This lid closes the grease space of the robot's wrist gear and carries the outer bearing of its input shaft.

Heights are from the outer face of the gear's fixed ring, outward. The housing's 60 mm bore goes on for 3 mm above that face. Eight M3 screws on a 54 circle must clamp lid and ring together. On the shaft, a flange 27 across with four screw heads reaches up to 3.65. Above it sits a sealed ball bearing, 10 x 19 x 5, from 4.3 to 9.3, and the shaft needs 0.1 of end play. The gear's wave generator spins inside its turning cup, 43 across; both end level with the ring's face.

A belt pulley sits on the shaft from 11 up, and its belt runs from 5.5 to 14.5, so stay slim there. Shaft speed is 5,000 rpm. 2,000 a year.

The lid steps inward as it rises, to leave the belt pulley room to reach down round it. A 3 mm disc fills the housing's bore, ends flush with it and takes the eight screws. A crown, 31 across, rises to 6 mm, and a boss, 24 across, to 10.5, which is 0.5 short of the pulley's seat.

Inside, a 28 mm room clears the shaft's flange by 0.5 mm all round and its screw heads by 0.65 above. The 19 mm bearing seat ends at a 17 mm lip 0.1 mm beyond the bearing, which gives the end play.

Walls go down to 1.5 mm at the crown and 1.1 at the lip, so it is turned from strong 7075.

A flat underside would lie level with the wave generator and the cup and leave no running gap. So it has a relief 0.5 mm deep over 44 mm, which leaves a gap of 0.4 mm when the shaft has taken up its end play, and 2.5 mm of the disc. The screw holes begin outside it, at 50.6 mm, so the lid still clamps the ring on a flat face.

The model, in CadQuery:

```python
"""J5 gear cap. Heights are from the wrist's centre, outward; the outer face of the gear's fixed ring lies at z = 45."""

import cadquery as cq

LEAD = 0.5
LIP_LEAD = 0.3
CLEAR = {3: 3.4}
PRESS = 0.02

# strain wave reducer, flat component set 17 without bearings
FLAT_17 = dict(od=60, circle=54, count=8)
SPLINE = 45
J5_CAP = dict(t=3, relief=(44, 0.5), room=28, crown=31, roof=51, boss=24, lip=17, top=55.5)
J5_SHAFT = dict(outer=(10, 19, 5), outer_at=49.3)

CAP_FACE = SPLINE + J5_CAP["t"]

_, od, width = J5_SHAFT["outer"]
at = J5_SHAFT["outer_at"]
lip = at + width + 0.1  # the shaft floats by this much between cap and wrist
under = SPLINE + J5_CAP["relief"][1]  # runs clear of the wave generator and the cup
roof, top = J5_CAP["roof"], J5_CAP["top"]

# radii
rim = (FLAT_17["od"] - PRESS) / 2
crown = J5_CAP["crown"] / 2
boss = J5_CAP["boss"] / 2
relief = J5_CAP["relief"][0] / 2
room = J5_CAP["room"] / 2
seat = od / 2
mouth = J5_CAP["lip"] / 2

# lathe profile through (radius, z)
profile = [
    (relief, SPLINE),
    (rim - LEAD, SPLINE),
    (rim, SPLINE + LEAD),
    (rim, CAP_FACE - LEAD),
    (rim - LEAD, CAP_FACE),
    (crown, CAP_FACE),
    (crown, roof - LEAD),
    (crown - LEAD, roof),
    (boss, roof),
    (boss, top - LEAD),
    (boss - LEAD, top),
    (mouth + LIP_LEAD, top),
    (mouth, top - LIP_LEAD),
    (mouth, lip + LIP_LEAD),
    (mouth + LIP_LEAD, lip),
    (seat, lip),
    (seat, at + LEAD),
    (seat + LEAD, at),
    (room, at),
    (room, under + LEAD),
    (room + LEAD, under),
    (relief, under),
]

cap = cq.Workplane("XZ").polyline(profile).close().revolve(360, (0, 0, 0), (0, 1, 0))

spline_screws = (
    cq.Workplane("XY", origin=(0, 0, SPLINE))
    .polarArray(FLAT_17["circle"] / 2, 0, 360, FLAT_17["count"])
    .circle(CLEAR[3] / 2)
    .extrude(J5_CAP["t"])
)

result = cap.cut(spline_screws)
```
